- Three of these hold the left and right sides of a robot's frame apart and keep the frame from swaying sideways.
- The uprights' inner faces are 420 mm apart. A cabinet 416 mm wide stands between the two sides.
- Through each upright come two M8 screws, 15 mm above and below the tie's middle. They reach 14.5 mm into it.
- The cabinet is slid in from the front, over a lower tie. Its floor passes 40 mm above that tie's middle.
- The upper tie carries a plate with air valves on its rear face, about 2 kg. The plate's M6 holes lie 105 mm each side of mid-length, 15 mm above and below the middle.
- Cables run along that tie's top on clips for an 8 mm slot.
- Sway: the robot's arm holds 88 N up to 374 mm from the gantry's middle.
- Workshop air, 10 to 40 °C. Yearly need: 180.

A frame that sways needs ties whose ends can resist turning. This one stands on edge, 60 mm high and 30 deep, so that its two end screws lie one above the other, 30 mm apart.

The arm's load gives 88 N x 0.374 m = 33 N m. If one joint took it all, each screw would carry 33 / 0.030 = 1,100 N. Over 14.5 mm of M8 thread that is 1,100 / (π x 8 x 14.5 / 2) = 6 MPa, which is low for aluminium.

I saw it from slotted 6063-T6 section and anodise it. The section's cores are tapped M8 at both ends, 16.5 mm deep, which leaves 2 mm beyond the screws. The two slots in the rear face lie 30 mm apart and take the air plate's nuts; the top slot takes the cable clips. No cross holes are needed, so one piece serves all three places.

The length is 420 mm, which leaves the cabinet 4 mm in all. At 60 mm high, the front tie lets the cabinet's floor pass 10 mm above it.

The model, in CadQuery:

```python
"""Cross tie, drawn along z from one end; in the frame its x points up."""

import cadquery as cq

CELL, MOUTH, LIP, ROOM, DEPTH, WEB, CORE = 30, 8.2, 2.2, 16.5, 9, 1.4, 6.8
CORE_THREAD = 8
CORES = (-CELL / 2, CELL / 2)
LEG_X = 480


def mirrored(half):
    """A symmetric outline from its right half."""
    return half + [(-x, y) for x, y in reversed(half)]


length = LEG_X - 2 * CELL
half = CELL / 2
core_spots = [(x, 0) for x in CORES]

# Two cells wide in x, with six slots, two cores and a void between them.
bar = cq.Workplane("XY").rect(2 * CELL, CELL).extrude(length).edges("|Z").fillet(CELL / 15)

slot = (
    cq.Workplane("XY")
    .polyline(mirrored([(MOUTH / 2, half + 1), (MOUTH / 2, half - LIP), (ROOM / 2, half - LIP),
                        (ROOM / 2, ROOM / 2 + WEB), (half - DEPTH - WEB, half - DEPTH)]))
    .close()
    .extrude(length)
)
for side in (-1, 1):
    for turn in (0, 180, -90 * side):
        bar = bar.cut(slot.rotate((0, 0, 0), (0, 0, 1), turn).translate((side * half, 0, 0)))

neck, belly, skin = half - ROOM / 2 - 1.8, DEPTH, half - 2
void = (
    cq.Workplane("XY")
    .polyline(mirrored([(neck, -skin), (neck, neck - half + WEB), (belly, belly - half + WEB),
                        (belly, half - belly - WEB), (neck, half - neck - WEB), (neck, skin)]))
    .close()
    .extrude(length)
)

eye = half - ROOM / 2 - 3.2
eyes = (
    cq.Workplane("XY")
    .rarray(2 * CELL - 3.2 - eye, CELL - 3.2 - eye, 2, 2)
    .rect(eye, eye)
    .extrude(length)
    .edges("|Z")
    .fillet(1)
)

cores = cq.Workplane("XY").pushPoints(core_spots).circle(CORE / 2).extrude(length)
bar = bar.cut(void).cut(eyes).cut(cores)

# The cores are tapped M8 at both ends.
for end, depth in ((0, 16.5), (length, -16.5)):
    thread = (
        cq.Workplane("XY", origin=(0, 0, end))
        .pushPoints(core_spots)
        .circle(CORE_THREAD / 2)
        .extrude(depth)
    )
    bar = bar.cut(thread)

result = bar
```
